Crews want to fix small equipment under a drone, next to its sling point. We need the piece that holds it.

The piece hangs against the undersides of seven tube clamps, on M4 screws that pass through it. With zero at the craft's centre and x forward, three clamps sit on a crosswise tube at y -135, 0 and 135, with screws at x ±16. Four more sit at x ±68, with screws at y ±201.7 and ±233.7. The clamps are 40 mm long between their outer edges, along the line of their screws, and 8 mm wide. Below the three middle ones a load fitting is clamped up against the piece by the same screws.

Equipment weighs up to 10 kg, spread out; a hard landing multiplies that by eight. Rain and grit. 30 a year.

It's a flat piece with 14 holes and eight slots, 30 times a year: laser-cut sheet, with no tooling. I use 6061-T6, 2 mm thick, painted matt.

The landing case is 10 kg × 9.81 × 8 = 785 N. The long sides overhang the middle clamps by 65 mm. The straps bring the load in at their slots, on each side 196 N at 10 mm and 196 N at 55 mm from the clamps' edge: 12.8 N m. If the middle clamp takes half of that, and only 60 mm of plate there takes part, that is 40 mm³ and 160 MPa, against 240 at yield. A 1 mm sheet would see four times as much and yield.

The outline is 170 by 476 mm. The length just covers the outer clamps, which reach y ±237.7, so each bears on plate over its full foot. The width leaves 17 mm outside the outer screws. All holes are 4.5 mm, which gives the M4 screws some play for clamps that were set by hand along their tubes. The corners are rounded by 3 mm.

The clamps' screws take all 14 holes, so with these alone the plate would have nothing to fix equipment to. Eight slots of 28 × 5 mm take 25 mm straps. They lie with their long side along y, at x ±30 and ±75 and y ±67.5, which is midway between the middle clamps and clear of the 60 mm of plate counted at each. Their corners are rounded by only 1 mm, so a strap lies flat over its full width, and their edges are deburred to spare it.

CAD program (CadQuery, mm):

```python
"""Tray plate."""

import math
import cadquery as cq

CLEAR = {3: 3.4, 4: 4.5, 5: 5.5}
SKID_Y = 405
SLEEVE_D = 40
SKID_Z = SLEEVE_D / 2
SPLAY = 21
TRAY_Z, TRAY, TRAY_T = 508, (170, 476), 2
HALF_SCREWS = 32
RUNG_CLAMP_X, SPINE_CLAMPS = 68, (-135, 0, 135)
STRAP_SLOT, STRAP_SLOT_X, STRAP_SLOT_Y = (5, 28), (30, 75), 67.5  # for 25 mm straps, midway between the spine's clamps


def leg_y(z):
    """How far a leg's axis stands from the middle at that height."""
    return SKID_Y - (z - SKID_Z) * math.tan(math.radians(SPLAY))


RUNG_Y = leg_y(TRAY_Z)
CLAMP_SPOTS = [*[(x, y, 90) for y in (-RUNG_Y, RUNG_Y) for x in (-RUNG_CLAMP_X, RUNG_CLAMP_X)], *[(0, y, 0) for y in SPINE_CLAMPS]]


def polar(radius, angle):
    return radius * math.cos(math.radians(angle)), radius * math.sin(math.radians(angle))


def ring_of(radius, count, start=0):
    return [polar(radius, start + 360 * k / count) for k in range(count)]


TRAY_SCREW_SPOTS = [(x + dx, y + dy) for x, y, angle in CLAMP_SPOTS for dx, dy in ring_of(HALF_SCREWS / 2, 2, angle)]
STRAP_SLOT_SPOTS = [(way * x, y) for way in (-1, 1) for x in STRAP_SLOT_X for y in (-STRAP_SLOT_Y, STRAP_SLOT_Y)]

strap_slots = (
    cq.Workplane("XY")
    .pushPoints(STRAP_SLOT_SPOTS)
    .rect(*STRAP_SLOT)
    .extrude(TRAY_T)
    .edges("|Z")
    .fillet(1)
)

plate = (
    cq.Workplane("XY")
    .rect(*TRAY)
    .extrude(TRAY_T)
    .edges("|Z")
    .fillet(3)
    .faces(">Z")
    .workplane(origin=(0, 0, TRAY_T))
    .pushPoints(TRAY_SCREW_SPOTS)
    .hole(CLEAR[4])
    .cut(strap_slots)
)

result = plate
```
